Circuit boards on a spraying drone's deck, within 122 × 95 mm and 25 mm high, need a cover against drifting spray, sun and dust; each aircraft has two such bays, so 600 covers a year. From the bay's centre on the deck there are M3 nuts at (±75, ±42), and the cover presses on a 6 mm wide, 2 mm thick ring of soft foam, 134 × 104 mm along its middle, which should be squeezed by about a third. Cables may leave on all four sides through 6 mm rubber plates that stand on the foam, 62 mm wide at the ends, 86 at the long sides and reaching 23.3 mm above the deck, and want 1 mm of squeeze; a snap-in vent needs an 8 mm hole in a 2 mm top, and a strut crosses each bay 34 mm above the deck.

Sun and spray point to ASA. Injection moulding brings walls, ports and tabs in one shot, and I shape the cover so that its tool needs no slides.

The shell is 136 × 106 mm and 31.5 high, with 2 mm walls drafted 3°. All four ports are open at the rim, so the core forms them; they are 60 and 84 mm wide and 21 high, 1 mm smaller than the rubber plates at each edge, and wedge them tight. A pin on the core makes the vent's hole.

Four tabs take the screws. A foot under each stands 1.3 mm below the rim and meets the deck when the 2 mm foam is squeezed by 35 %, so nobody can overtighten it. I estimate 40 to 70 N on each tab. Two gussets on each, 1.5 mm thick and meeting the wall's outer face about 22 mm above the rim, carry that into the wall and keep the rim from bowing off the foam.

On the deck the top stands at 32.8 mm, 1.2 mm under the strut.

CAD program (CadQuery, mm):

```python
"""Bay cover. z = 0 is its rim, which presses into the gasket."""

import math
import cadquery as cq

CLEAR = {2.5: 2.9, 3: 3.4, 4: 4.5, 5: 5.5, 6: 6.6}
COVER_L, COVER_W, COVER_H, COVER_T, COVER_R = 136, 106, 31.5, 2, 8
BAY_VENT_AT, BAY_VENT_HOLE = (30, -30), 8  # keeps the barometer at the pressure outside
COVER_TABS = [(x, y) for x in (-75, 75) for y in (-42, 42)]
TAB_W, GUSSET_T, GUSSET_H = 11, 1.5, 24  # two gussets tie each tab to the wall
COVER_GAP = 1.3
SIDE_PORT_W, END_PORT_W, PORT_H = 84, 60, 21  # cable ports in the cover, each shut by a rubber plate


def tan(a):
    return math.tan(math.radians(a))


def rounded(width, height, r):
    return cq.Sketch().rect(width, height).vertices().fillet(r)


def cover_form(wall):
    height = COVER_H - wall
    lean = wall + height * tan(3)
    foot = rounded(COVER_L - 2 * wall, COVER_W - 2 * wall, COVER_R - wall)
    top = rounded(COVER_L - 2 * lean, COVER_W - 2 * lean, COVER_R - wall)
    return (
        cq.Workplane("XY")
        .placeSketch(foot, top.moved(cq.Location((0, 0, height))))
        .loft()
        .faces(">Z")
        .edges()
        .fillet(4 - wall)
    )


def port(plane, width, reach):
    """A cable port through both walls, along the plane's normal."""
    return (
        cq.Workplane(plane)
        .polyline([(-width / 2, 0), (width / 2, 0), (width / 2 - 2, PORT_H), (2 - width / 2, PORT_H)])
        .close()
        .extrude(reach, both=True)
        .edges("|X" if plane == "YZ" else "|Y")
        .edges(">Z")
        .fillet(3)
    )


def cover_tabs():
    """One tab with its gussets, mirrored to all four corners."""
    x, y = COVER_TABS[-1]
    inner, outer = x - 20, x + TAB_W / 2
    tabs = (
        cq.Workplane("XY", origin=((inner + outer) / 2, y, 0))
        .box(outer - inner, TAB_W, COVER_T, centered=(True, True, False))
        .edges("|Z")
        .fillet(2)
    )
    foot, top = COVER_L / 2 - 6, COVER_L / 2 - 2.5  # both lie within the wall's outer face
    tip = x + 3
    rise = GUSSET_H - COVER_T
    for v in (y - (TAB_W - GUSSET_T) / 2, y + (TAB_W - GUSSET_T) / 2):
        gusset = (
            cq.Workplane("XY", origin=((foot + tip) / 2, v, COVER_T))
            .rect(tip - foot, GUSSET_T)
            .workplane(offset=rise)
            .center((top - tip) / 2, 0)
            .rect(top - foot, GUSSET_T - 2 * rise * tan(0.5))
            .loft()
        )
        tabs = tabs.union(gusset)
    return tabs.mirror("YZ", union=True).mirror("XZ", union=True)


vent = (
    cq.Workplane("XZ", origin=(*BAY_VENT_AT, 0))
    .polyline([(0, 0), (BAY_VENT_HOLE / 2 + COVER_H * tan(1), 0), (BAY_VENT_HOLE / 2, COVER_H), (0, COVER_H)])
    .close()
    .revolve(360, (0, 0), (0, 1))
)
pads = cq.Workplane("XY").pushPoints(COVER_TABS).circle(7.5 / 2).extrude(-COVER_GAP)
screw_holes = (
    cq.Workplane("XY", origin=(0, 0, -COVER_GAP))
    .pushPoints(COVER_TABS)
    .circle(CLEAR[3] / 2)
    .extrude(COVER_GAP + COVER_T)
)

result = (
    cover_form(0)
    .union(cover_tabs())
    .cut(cover_form(COVER_T))
    .cut(port("YZ", END_PORT_W, COVER_L))
    .cut(port("XZ", SIDE_PORT_W, COVER_W))
    .cut(vent)
    .union(pads)
    .cut(screw_holes)
)
```
